Two battery cells lie side by side with axes 18.7 mm apart and their terminals in one plane; a conductor welded to both must carry 10 A for 90 s and also bring their shared voltage to a circuit board. The board's lower face is 12.4 mm below the axes, with a 1.3 x 5.2 mm slot under one cell, centred 0.15 mm outside the terminal plane, and a solder land on its underside that runs 10 mm inward from that plane. The case wall leaves 1 mm outside the terminals, the positive terminal is a 6.6 mm button that stands 1.2 mm proud of the can, whose end round it is the negative pole and is covered by a ring of 0.2 mm card, and each pack takes three, or 60,000 a year.

The main current only crosses from cell to cell, so the piece is a wide bar with a narrow tail. It is cut flat by a compound die from nickel-plated copper strip 0.3 mm thick.

The bar is 8 mm high. A 0.8 mm slit at each terminal lets both halves lie flat for welding, and it runs along the current, so 7.2 x 0.3 = 2.16 mm² remains, or 4.6 A/mm² at 10 A.

The 3.5 mm tail carries only the sensing and balancing currents. It drops through the slot with 0.5 mm of play on each face, bends at 0.5 mm inner radius and ends in a 9 mm foot under the board, where the joint can be seen and soldered away from the cell.

The part in CadQuery (millimetres):

```python
"""Link strap."""

import cadquery as cq

CELL_PITCH = 18.7
CELL_Z = 17.6
STRAP_T, STRAP_W, STRAP_R, SLIT_W, SLIT_L = 0.3, 8, 1, 0.8, 5
SENSE_TAIL = 3.5
FOLD_R = 0.5
FOOT = 9
BOARD_Z = 5.2
FOLD_DROP = CELL_Z - BOARD_Z - FOLD_R


def strap_outline(tail, span):
    """The strap's flat part, as far as the bend. The tail hangs under the terminal at the origin; a link reaches span to the left, to the next cell.

    The die cuts the tail 10 mm longer, for the bend and foot that are folded once it is through the board."""
    half, tip = STRAP_W / 2, -FOLD_DROP
    return [(-span - half, half), (-span - half, -half), (-tail / 2, -half), (-tail / 2, tip),
            (tail / 2, tip), (tail / 2, -half), (half, -half), (half, half)]


def strap_blank(tail, span):
    blank = (
        cq.Workplane("XY")
        .polyline(strap_outline(tail, span)).close()
        .extrude(STRAP_T)
        .edges("|Z").edges(">>Y[1]").fillet(0.2)
        .edges("|Z").edges(">Y").fillet(STRAP_R)
    )
    # A slit at each terminal lets both halves lie flat on it for welding
    slits = (
        cq.Workplane("XY")
        .pushPoints([(0, 0), (-span, 0)])
        .slot2D(SLIT_L, SLIT_W)
        .extrude(STRAP_T)
    )
    return blank.cut(slits)


tail = SENSE_TAIL
span = CELL_PITCH

# The tail's foot is folded onto a land under the board and soldered there, in sight and away from cell and case
fold = (
    cq.Workplane("XZ", origin=(0, -FOLD_DROP, 0))
    .center(0, STRAP_T / 2)
    .rect(tail, STRAP_T)
    .revolve(90, (0, -FOLD_R - STRAP_T / 2, 0), (1, -FOLD_R - STRAP_T / 2, 0))
)
foot = (
    cq.Workplane("XZ", origin=(0, -FOLD_DROP - FOLD_R, -FOLD_R - FOOT / 2))
    .rect(tail, FOOT)
    .extrude(STRAP_T)
    .edges("|Y and <Z").fillet(0.5)
)

result = strap_blank(tail, span).union(fold).union(foot)
```
